Between the middle and end joints of a see-through model index finger sits this short bone, with parallel axes 10 mm apart and a flat back as datum. Two rubber strips, 0.8 mm thick with undersides 1.0 mm up, are held in it: one 4.4 mm wide from 1.4 to 4.4 mm past the middle joint, and one 3.0 mm wide from 6.2 to 9.0 mm, with holes of 1.4 and 1.2 mm at mid-length; they curl upward by 90° and 60°. A 2 × 0.5 mm strap, which may twist, runs over the bone with up to 13 N, turns sharply here and tries to overcurl the end joint, where the fingertip bone stops at 60° with a face leaning 30° and reaching 3.9 mm up. The bone behind stops the middle joint at 90° with a face leaning 45° and reaching 3.0 mm up. In the open finger both neighbours butt against this bone at the joint axes, from the back up to 0.6 mm; 20 bones a year are needed.

The strap has to be held close to the bone yet turn gently. I print a closed hoop in one with the pad, in tough translucent resin. The hoop is 2.6 mm thick, so the strap's middle bends on a radius of 1.55 mm, three times its thickness; a 2 mm hoop would give 2.5 times. It leaves 2.4 mm of height, enough for the strap turned on edge.

At the end joint a lug 2 mm wide carries the stop face up to 3.9 mm, to match the fingertip's. Contact then lies 2.5 mm above the middle of the rubber strip, where the bare 3 mm pad would give 1.6 mm. At full curl the strap runs about 5 mm above the strip, and its own pull bears part of the force on the stop. Each further newton in the strap thus pulls the strip with 5 / 2.5 − 1 = 1.0 N, where the bare pad would give 5 / 1.6 − 1 = 2.1 N: the lug about halves it.

Both strips sit in slots with 0.2 mm for glue on each face. A port in the back lines up with each strip's hole, so the glue sets there as a pin, and a small vent lets air out. The slots end 1.4 mm apart, which leaves a web between them.

The part in CadQuery (millimetres):

```python
"""Index middle pad."""

import math
import cadquery as cq

BONE_T = 3.0
EDGE_R = 1.0


class MediumNeck:
    width = 4.4
    free = 2.8  # the length that bends
    curl = 90  # the joint's range
    waist = 4.6  # width over which the two bones butt
    tongues = (4.5, 3.0)  # their lengths in the bone behind and in the bone ahead
    eye = 1.4  # the hole in the middle of each tongue
    corner = 1.0  # radius of a tongue's corners, its lead-in


class NarrowNeck:
    width = 3.0
    free = 2.0
    curl = 60
    waist = 3.0
    tongues = (2.8, 4.0)
    eye = 1.2
    corner = 0.5


JOINTS = {"PIP": MediumNeck, "DIP": NarrowNeck}  # middle joint, end joint
BEHIND, AHEAD = 0, 1  # the two bones of a joint
NECK_T, NECK_Z = 0.8, 1.0  # thickness, and height of the underside
HEEL_T = 0.6  # under each neck and 0.4 clear of it the bones butt, and keep a loaded digit from folding backward
NOSE_T = 0.6  # over each neck two bevelled noses meet at full curl
LUG_H, LUG_L = 0.9, 1.6  # under the tendon, a lug carries an end joint's nose higher, so that the stop spares the narrow neck
JOINT_W, JOINT_OVER = 16, 3  # reach of the cut that shapes a bone's end, across it and past it
GLUE_GAP, EDGE_GAP = 0.2, 0.1  # on each broad face and behind the tongue; at each edge
VENT_D, VENT_ASIDE = 0.8, 0.8  # at the slot's blind end
LIP_L = 0.4  # a lip in the roof at the mouth dams the glue, and bears the curling neck so that the bond is not peeled
PIP_AT, PIP_IN, PIP_R = 2.0, 0.45, 0.5  # two pips on the floor keep the gap: from the mouth, from the tongue's edges, radius
SLOT_TILT = 4  # both slots rise inward, so lips and pips bend the neck by about 5 degrees and it presses the open digit onto its heels
TENDON_W = 2.0
ARCH_D, STOUT_ARCH_D = 2.0, 2.6  # the stout ones turn the tendon furthest, on a radius of three of its thicknesses
MEDIUM = 6.4  # span between the feet
ARCH_ROOM = TENDON_W + 0.4  # a twisted tendon still passes
FOOT_Z, FOOT_SWELL = 1.7, 0.2  # each leg ends in a lump within the bone's thickness


class Pad:
    length = 10  # from its axis to the next axis
    width = 8.2
    base_r = 3.9
    tip_r = 2.4
    joints = ("PIP", "DIP")  # at the base, and at the far end


def axis_z(neck):
    """A neck bends in an arc. Turned about this height, a bone lies where that arc puts it, both open and at full curl."""
    half, bent = math.radians(neck.curl / 2), math.radians(neck.curl + 2 * SLOT_TILT)
    rise = neck.free * (math.sin(bent / 2) / bent - math.cos(half) / 2) / math.sin(half)
    return NECK_Z + NECK_T / 2 + rise


def bevel(neck, z):
    """The point at this height on the face of a nose, with x into the bone."""
    return (z - axis_z(neck)) * math.tan(math.radians(neck.curl / 2)), z


def far_end(pad, body):
    """Place a body at the next pad's axis, with x pointing back into this pad."""
    return body.rotate((0, 0, 0), (0, 0, 1), 180).translate((pad.length, 0, 0))


def pad_outline(pad):
    """An oval of four tangent arcs: base, tip and two flanks. It runs past each axis until it is as wide there as the waist."""
    def past(joint, radius):
        return radius - math.sqrt(radius**2 - (JOINTS[joint].waist / 2) ** 2)

    start = -past(pad.joints[0], pad.base_r)
    end = pad.length + past(pad.joints[1], pad.tip_r)
    base, tip, half = start + pad.base_r, end - pad.tip_r, pad.width / 2
    base_swell, tip_swell, apart = half - pad.base_r, half - pad.tip_r, tip - base
    k = base_swell * (apart**2 + tip_swell * (base_swell - tip_swell))
    belly = k / (base_swell * apart + math.sqrt((base_swell * apart) ** 2 + (tip_swell - base_swell) * k))
    flank_centre = cq.Vector(base + belly, (base_swell**2 - belly**2) / (2 * base_swell), 0)
    p, q = (
        cq.Vector(x, 0, 0) + (cq.Vector(x, 0, 0) - flank_centre).normalized() * r
        for x, r in ((base, pad.base_r), (tip, pad.tip_r))
    )
    return (
        cq.Workplane("XY")
        .moveTo(p.x, -p.y)
        .threePointArc((start, 0), (p.x, p.y))
        .threePointArc((base + belly, half), (q.x, q.y))
        .threePointArc((end, 0), (q.x, -q.y))
        .threePointArc((base + belly, -half), (p.x, -p.y))
        .close()
    )


def slab(outline, thickness, edge_r=EDGE_R):
    return outline.extrude(thickness).faces(">Z").edges().fillet(edge_r)


def arch(span, feet, ahead, d=ARCH_D, room=ARCH_ROOM):
    """Two legs and a half round in a leaning plane, with a lump at each foot."""
    across, foot = cq.Vector(0, 1, 0), cq.Vector(feet, 0, FOOT_Z)
    crown = cq.Vector(feet + ahead, 0, BONE_T + room + d / 2)
    lean, height = (crown - foot).normalized(), (crown - foot).Length
    side, knee = span / 2, height - span / 2
    path = (
        cq.Workplane(cq.Plane(foot, across, across.cross(lean)))
        .moveTo(-side, 0)
        .lineTo(-side, knee)
        .threePointArc((0, height), (side, knee))
        .lineTo(side, 0)
    )
    hoop = cq.Workplane(cq.Plane(foot - across * side, across, lean)).circle(d / 2).sweep(path)
    for y in (-side, side):
        hoop = hoop.union(cq.Workplane(origin=(feet, y, FOOT_Z)).sphere(d / 2 + FOOT_SWELL))
    return hoop


def slot(neck, tongue):
    """The room for one tongue and its glue, from the mouth inward, with its port and vent."""
    def floor(x, above=0):
        return x, NECK_Z - GLUE_GAP + x * math.tan(math.radians(SLOT_TILT)) + above

    depth, lip, roof = tongue + GLUE_GAP, GLUE_GAP + NECK_T, 2 * GLUE_GAP + NECK_T
    room = (
        cq.Workplane("XZ")
        .polyline([floor(0), floor(depth), floor(depth, roof), floor(LIP_L, roof), floor(LIP_L, lip), floor(0, lip)])
        .close()
        .extrude(neck.width / 2 + EDGE_GAP, both=True)
        .edges("|Z")
        .edges(">X")
        .fillet(neck.corner + EDGE_GAP)
    )
    pip_y, pip_z = neck.width / 2 - PIP_IN, floor(PIP_AT, GLUE_GAP - PIP_R)[1]
    for y in (-pip_y, pip_y):
        room = room.cut(cq.Workplane(origin=(PIP_AT, y, pip_z)).sphere(PIP_R))
    for x, y, d in ((tongue / 2, 0, neck.eye), (depth, VENT_ASIDE, VENT_D)):
        room = room.union(cq.Workplane("XY").center(x, y).circle(d / 2).extrude(floor(x, lip)[1]))
    return room


def joint_end(neck, side):
    """What is cut from a bone's end, with x into the bone: heel, relief, room for the neck to bend and nose, which lead into the slot."""
    mouth, sill, top = neck.free / 2, NECK_Z - GLUE_GAP, BONE_T + ARCH_D
    room = slot(neck, neck.tongues[side])
    return (
        cq.Workplane("XZ")
        .polyline([
            (-JOINT_OVER, 0), (0, 0), (0, HEEL_T), (mouth - (sill - HEEL_T), HEEL_T), (mouth, sill), (mouth, NECK_Z + NECK_T),
            bevel(neck, BONE_T - NOSE_T), bevel(neck, BONE_T), (bevel(neck, BONE_T)[0], top), (-JOINT_OVER, top),
        ])
        .close()
        .extrude(JOINT_W / 2, both=True)
        .union(room.translate((mouth, 0, 0)))
    )


def stop_lug(neck):
    """The face of a nose, carried on above the bone, with a round back. It is as wide as the tendon that covers it."""
    foot, crest = bevel(neck, BONE_T), bevel(neck, BONE_T + LUG_H)
    back_r, half = (LUG_L**2 + LUG_H**2) / (2 * LUG_H), math.atan2(LUG_H, LUG_L)
    middle = (crest[0] + back_r * math.sin(half), crest[1] - back_r * (1 - math.cos(half)))
    return (
        cq.Workplane("XZ")
        .moveTo(*foot)
        .lineTo(*crest)
        .threePointArc(middle, (crest[0] + LUG_L, BONE_T))
        .close()
        .extrude(TENDON_W / 2, both=True)
    )


pad = Pad
base_neck, end_neck = (JOINTS[joint] for joint in pad.joints)

result = (
    slab(pad_outline(pad), BONE_T)
    .union(arch(MEDIUM, 3.2, 2.4, STOUT_ARCH_D))
    .union(far_end(pad, stop_lug(end_neck)))
    .cut(joint_end(base_neck, AHEAD))
    .cut(far_end(pad, joint_end(end_neck, BEHIND)))
)
```
